Design the end leg of a folding bed. It also serves as the lifting handle and keeps the mattress from sliding off the end.

Heights are from the floor. Rubber cups with a 5 mm sole and a bore for 25 mm square tube go on the feet. On each side, links outside the leg pivot on M6 screws at 340 and 112 mm; the outer faces there stand 440 mm from the centre line. Brackets on the inner faces, at about 330 mm, take the deck's corners, up to 75 mm from the leg's middle along the bed, towards the other end. A 20 mm crossbar joins the legs at 88 mm. The mattress top is at 508 mm.

One bracket may take 981 N. A hand lifts the middle of the top with up to 150 N. It is used indoors, and we need 6,000 a year.

One bent tube does all three jobs: an inverted U, 880 mm wide, with its top bar level with the mattress at 508 mm. It is 25 x 1.5 mm square tube in S235, which fits the cups.

The bracket load sits off the leg's axis, so it bends the leg: 981 x 75 = 74 N m. On a section modulus of about 970 mm³ that is 76 MPa. Lifting by the middle gives 150 x 855 / 4 = 32 N m, or 33 MPa.

The corners are mandrel bent to 75 mm on the centre line, three times the tube's depth, so that the thin wall does not buckle. The 6.5 mm pivot holes go straight through both walls, on straight tube below the bends. One leg has a drain hole in its outer wall at 385 mm. The hoop is powder coated after its brackets and crossbar are welded on.

CAD program (OpenSCAD, mm):

```openscad
// Leg hoop, drawn lying flat: x runs up the legs from their cut ends, which stand 5 mm above the floor.

$fn = 96;

HEIGHT = 508;
FRAME_Y = 440;  // outer face of rails and legs
DECK_TOP = 356; // seat of the 6 inch mattress
BIG = 25;       // square tubes
SMALL = 20;
TUBE_R = 3;     // their corner radius
WALL = 1.5;
BOARD = 6;
HOLE = 6.5;
FRAME_TOP = DECK_TOP - BOARD;
RAIL_Z = FRAME_TOP - SMALL / 2;
BRACE_Z = 112;
HOOP_DRAIN_Z = 385;
SOLE = 5;
HOOP_U = [2 * FRAME_Y - BIG, HEIGHT - BIG / 2 - SOLE, 3 * BIG]; // span, reach, radius
HOOP_HOLES = [for (z = [BRACE_Z, RAIL_Z]) z - SOLE];
HOOP_DRAINS = [HOOP_DRAIN_Z - SOLE];
EPS = 0.1;

// square tube section, set out from the centre of the bend
module section(size, corner, radius) {
    translate([radius, 0])
        offset(r = corner, $fn = 48)
            square(size - 2 * corner, center = true);
}

// A flat U: its ends stand on x = -over, its back lies at x = reach.
module bent_u(size, corner, u, over = 0) {
    span = u[0];
    reach = u[1];
    radius = u[2];
    back = span / 2 - radius;
    leg = reach - radius + over;

    for (side = [0, 1])
        mirror([0, side, 0])
            translate([reach - radius, back, 0]) {
                // half of the back
                rotate([90, 0, 0])
                    linear_extrude(height = back)
                        section(size, corner, radius);
                // bend
                rotate_extrude(angle = 90, $fn = 192)
                    section(size, corner, radius);
                // leg
                rotate([0, 0, 90])
                    rotate([90, 0, 0])
                        translate([0, 0, -leg])
                            linear_extrude(height = leg)
                                section(size, corner, radius);
            }
}

module frame() {
    difference() {
        bent_u(BIG, TUBE_R, HOOP_U);
        bent_u(BIG - 2 * WALL, TUBE_R - WALL, HOOP_U, over = 1);
    }
}

// holes run through both legs, drains only through the outer wall at +y
module holes() {
    for (x = HOOP_HOLES)
        translate([x, 0, 0])
            rotate([90, 0, 0])
                cylinder(d = HOLE, h = 2 * (FRAME_Y + BIG), center = true);
}

module drains() {
    for (x = HOOP_DRAINS)
        translate([x, FRAME_Y + EPS, 0])
            rotate([90, 0, 0])
                cylinder(d = HOLE, h = BIG / 2 + EPS);
}

difference() {
    frame();
    holes();
    drains();
}
```
